- Joins the rod of a gas-loaded balance cylinder to a robot's link arm.
- Datum: the link's outer face, depths inward along the pin.
- Outer wall: 45 mm bore, 0 to 58 mm. Inner wall: 35 mm bore, 110 to 144 mm, open only toward the outer one.
- Between them sits a roller bearing, 35 mm bore, 36 mm wide, from 66 to 102 mm. Its inner ring must be held tight and square. A loose spacer fills 102 to 110 mm and backs that ring.
- The bearing's inner ring is about 44 mm across at its raceway edge.
- Pull on the bearing: 25 to 33 kN in work, 45 kN at worst, always along the cylinder, which swings slowly.
- Can be reached from the outer face only, for fitting and for removal.
- 1,500 a year; indoors, no maintenance.

Everything has to happen from one side, so the pin gets thinner inward. The 35.03 mm part passes freely through the 45 mm bore, then presses into the bearing and the inner wall. The 45.06 mm head presses into the outer wall over the last 58 mm. Between them a 43 mm collar ends at 66 mm and holds the inner ring against the spacer.

For strength I place the reactions at the middle of each seat, which is the unkind assumption. Then 45 kN × 55 × 42 / 97 gives 1,070 N m, and a 35 mm section with a modulus of 4,210 mm³ sees about 255 MPa. Tempered 42CrMo4 carries that well.

It is turned and then ground on both seats, since the press fits are only 0.03 and 0.06 mm. The length of 142 mm stops 2 mm short of the blind end. An M24 thread, 36 mm deep in the outer face, is there for a puller. At a friction of 0.12, and with the head taken as solid, the outer wall grips with about 100 kN, the inner wall with 28 kN and the bearing ring with 15 kN. Some 140 kN on the 157 mm² of an M16 screw would be about 890 MPa, and class 10.9 is proof to only 830 MPa. The 353 mm² of an M24 screw bring the stress down to about 400 MPa.

CAD program (build123d, mm):

```python
"""Eye pin."""

import math
from dataclasses import dataclass
from build123d import *

STOCK = 3  # left on a casting wherever it is machined
LEAD = 0.8  # lead-in chamfer of a seat
EDGE = 0.5  # chamfer of a turned edge
LIP_LEAD = (1.4, 4)  # DIN 3760: depth and length of the cone that leads a shaft into its seal
CENTRE = ((0, 0),)
CUT = Mode.SUBTRACT


@dataclass(frozen=True)
class Holes:
    """Like holes in a face. kind: drill, tap or ream. sink: diameter and depth of a counterbore."""
    face: Plane
    at: tuple
    d: float
    depth: float
    kind: str = "drill"
    blind: bool = False
    sink: tuple = ()
    pitch: float = 0  # if not coarse
    cone: float = 0  # diameter of a 90 degree countersink
    to_cone: bool = False  # reamed right down to the drill's point


@dataclass(frozen=True)
class Seat:
    """A round recess, bore or spot face. cored: the diameter that is open before it is cut. honed: sized to H7 after milling."""
    face: Plane
    d: float
    depth: float
    cored: float = 0
    at: tuple = CENTRE
    lead: float = LEAD
    honed: bool = False


@dataclass(frozen=True)
class Land:
    """A faced ring that stands free."""
    face: Plane
    d: float
    cored: float = 0


@dataclass(frozen=True)
class Spigot:
    """A pilot, and the faced ring round it."""
    face: Plane
    d: float
    pilot: float
    height: float


@dataclass(frozen=True)
class Flat:
    """Faced rectangles that stand free."""
    face: Plane
    length: float
    width: float
    at: tuple = CENTRE


@dataclass(frozen=True)
class Groove:
    """A slot with round ends along the face's x: a keyseat, or a flat across a shaft."""
    face: Plane
    length: float
    width: float
    depth: float


@dataclass(frozen=True)
class RingGroove:
    """A circlip's groove in a bore. Its face is the flank that bears."""
    face: Plane
    d: float
    width: float


@dataclass(frozen=True)
class Turned:
    """A round piece from z = 0 upward. Each step is (diameter, the z at which it ends); a bore of 0 is solid."""
    outer: tuple
    bore: tuple = ()
    cone: tuple = ()  # z of the outer corner that passes through a lip seal


def facing(way, x=0, y=0, z=0):
    """The plane through a point that looks along an axis ("-Y") or a vector."""
    if isinstance(way, str):
        way = [float(way[0] + "1") * (axis == way[1]) for axis in "XYZ"]
    out = Vector(*way).normalized()
    across = Vector(0, 1, 0) if abs(out.X) > 0.7 else Vector(1, 0, 0)
    return Plane((x, y, z), across - out * across.dot(out), out)


def tapped(face, at, d, depth):
    return Holes(face, at, d, depth, "tap", blind=True)


PITCH = {3: 0.5, 4: 0.7, 5: 0.8, 6: 1, 8: 1.25, 10: 1.5, 12: 1.75, 16: 2, 20: 2.5, 24: 3}  # ISO 261
DRILL_POINT = 140
TIGHT = 0.03
PIVOT_GAP = 24
PIVOT_SEAT, PIVOT_GROOVE = 78, 30  # of the pivot pin at the cylinder's other end, not of this pin: depths of its end and of the groove for its lock screw
PIVOT_BEARING = (45, 75, 40)
PIVOT_HEAD = PIVOT_SEAT + PIVOT_GAP + PIVOT_BEARING[2]  # the pivot pin's head and a spacer of its own keep the cylinder on its bearing
PIVOT_PIN = Turned(((44.06, PIVOT_SEAT - PIVOT_GROOVE - 4.5), (39, PIVOT_SEAT - PIVOT_GROOVE + 4.5), (44.06, PIVOT_SEAT),
                    (44.98, PIVOT_HEAD), (54, PIVOT_HEAD + 5), (86, PIVOT_HEAD + 10)))  # its head stands 1 clear of the cylinder
EYE_PIN = Turned(((45.06, 58), (43, 66), (35 + TIGHT, 142)))
PIVOT_PIN_CUTS, EYE_PIN_CUTS = ((tapped(face, CENTRE, d, depth),) for face, d, depth in
                                ((facing("+Z", z=PIVOT_PIN.outer[-1][1]), 16, 24), (facing("-Z"), 24, 36)))  # for a puller, which draws the eye pin with 140 kN


def drum(face, d, z0, z1, mode=Mode.ADD, at=CENTRE):
    """Extrudes circles along a face's normal."""
    with BuildSketch(face.offset(z0)) as circles:
        with Locations(*at):
            Circle(d / 2)
    extrude(circles.sketch, z1 - z0, dir=face.z_dir, mode=mode)


def outline(points, r=0):
    """A polygon with rounded corners."""
    with BuildSketch() as shape:
        Polygon(*points, align=None)
        if r:
            fillet(shape.vertices(), r)
    return shape.sketch


def rectangle(x0, x1, y0, y1, r=0):
    return outline(((x0, y0), (x1, y0), (x1, y1), (x0, y1)), r)


def centred(length, width, r=0):
    return rectangle(-length / 2, length / 2, -width / 2, width / 2, r)


def prism(face, sketch, z0, z1, mode=Mode.ADD, soft=0, draft=0):
    """Extrudes a sketch along a face's normal; soft rounds the edges of its far end, and draft narrows it that way."""
    with BuildPart() as block:
        extrude(face.offset(z0) * sketch, z1 - z0, dir=face.z_dir, taper=draft)
        if soft:
            fillet(block.faces().sort_by(Axis(face.origin, face.z_dir))[-1].edges(), soft)
    add(block.part, mode=mode)


def spun(points, face=Plane.XY):
    """The solid that (r, z) points sweep about a face's normal."""
    with BuildPart() as solid:
        with BuildSketch(Plane.XZ):
            Polygon(*points, align=None)
        revolve(axis=Axis.Z)
    return face.location * solid.part


def contour(steps, side, cone=()):
    """The (r, z) line of turned steps, with a chamfer on each corner that leads into a fit. side: 1 outside, -1 in a bore."""
    points, start = [], 0
    for k, (d, end) in enumerate(steps):
        r = d / 2
        first, last = (d > 0 and all(side * (d - other) > 2 * EDGE for other, _ in beyond) for beyond in (steps[:k], steps[k + 1:]))
        (deep, long), (deep_end, long_end) = (LIP_LEAD if z in cone else (EDGE, EDGE) for z in (start, end))
        points += [(r - side * deep, start), (r, start + long)] if first else [(r, start)]
        points += [(r, end - long_end), (r - side * deep_end, end)] if last else [(r, end)]
        start = end
    return points


def turn(piece):
    """Revolves a turned piece."""
    add(spun(contour(piece.outer, 1, piece.cone) + contour(piece.bore or ((0, piece.outer[-1][1]),), -1)[::-1]))


def pilot(holes):
    """Diameter, full depth and point length of the drill that opens these holes."""
    pitch = holes.pitch or PITCH.get(holes.d, 0)
    d = {"drill": holes.d, "tap": holes.d - pitch, "ream": round(holes.d - 0.3, 1)}[holes.kind]
    deeper = {"drill": 0, "tap": 3 * pitch, "ream": 0 if holes.to_cone else 2}[holes.kind] * holes.blind
    return d, holes.depth + deeper, d / 2 / math.tan(math.radians(DRILL_POINT / 2)) * (d <= 25)


def cutter(cut):
    """The room that one machined feature takes, about its own centre."""
    over = STOCK + 1
    with BuildPart() as room:
        if isinstance(cut, Flat):
            prism(Plane.XY, centred(cut.length + 4, cut.width + 4), 0, over)
        elif isinstance(cut, Land):
            drum(Plane.XY, cut.d + 4, 0, over)
        elif isinstance(cut, Spigot):
            r, rim = cut.pilot / 2, cut.d / 2 + 2
            add(spun([(r, 0), (rim, 0), (rim, cut.height + 1), (r - LEAD - 1, cut.height + 1), (r, cut.height - LEAD)]))
        elif isinstance(cut, Groove):
            with BuildSketch(Plane.XY.offset(-cut.depth)):
                SlotOverall(cut.length, cut.width)
            extrude(amount=cut.depth + over)
        elif isinstance(cut, RingGroove):
            drum(Plane.XY, cut.d, -cut.width, 0)
        elif isinstance(cut, Seat):
            r = cut.d / 2
            mouth = [(r, -cut.lead), (r + cut.lead, 0)] if cut.lead else []
            add(spun([(0, -cut.depth), (r, -cut.depth), *mouth, (r + cut.lead, over), (0, over)]))
        else:
            d, depth, point = pilot(cut)
            if cut.blind:
                add(spun([(0, -depth - point), (d / 2, -depth), (d / 2, 0), (0, 0)]))
            drum(Plane.XY, cut.d, -cut.depth - (not cut.blind), 1)
            if cut.sink:
                drum(Plane.XY, cut.sink[0], -cut.sink[1], 1)
            if cut.cone:
                add(spun([(0, -cut.cone / 2), (cut.cone / 2 + 1, 1), (0, 1)]))
    return room.part


def spots(face, at=CENTRE, height=0):
    """Places on a face, each with z along its normal."""
    return [face.location * Pos(x, y, height) for x, y in at]


def machine(cuts):
    """Takes machined features off the part that is being built."""
    if cuts:
        add([place * room for cut, room in zip(cuts, map(cutter, cuts)) for place in spots(cut.face, cut.at if isinstance(cut, (Holes, Seat, Flat)) else CENTRE)], mode=CUT)


sizes = EYE_PIN
cuts = EYE_PIN_CUTS

with BuildPart() as piece:
    turn(sizes)
    machine(cuts)

result = piece.part
```
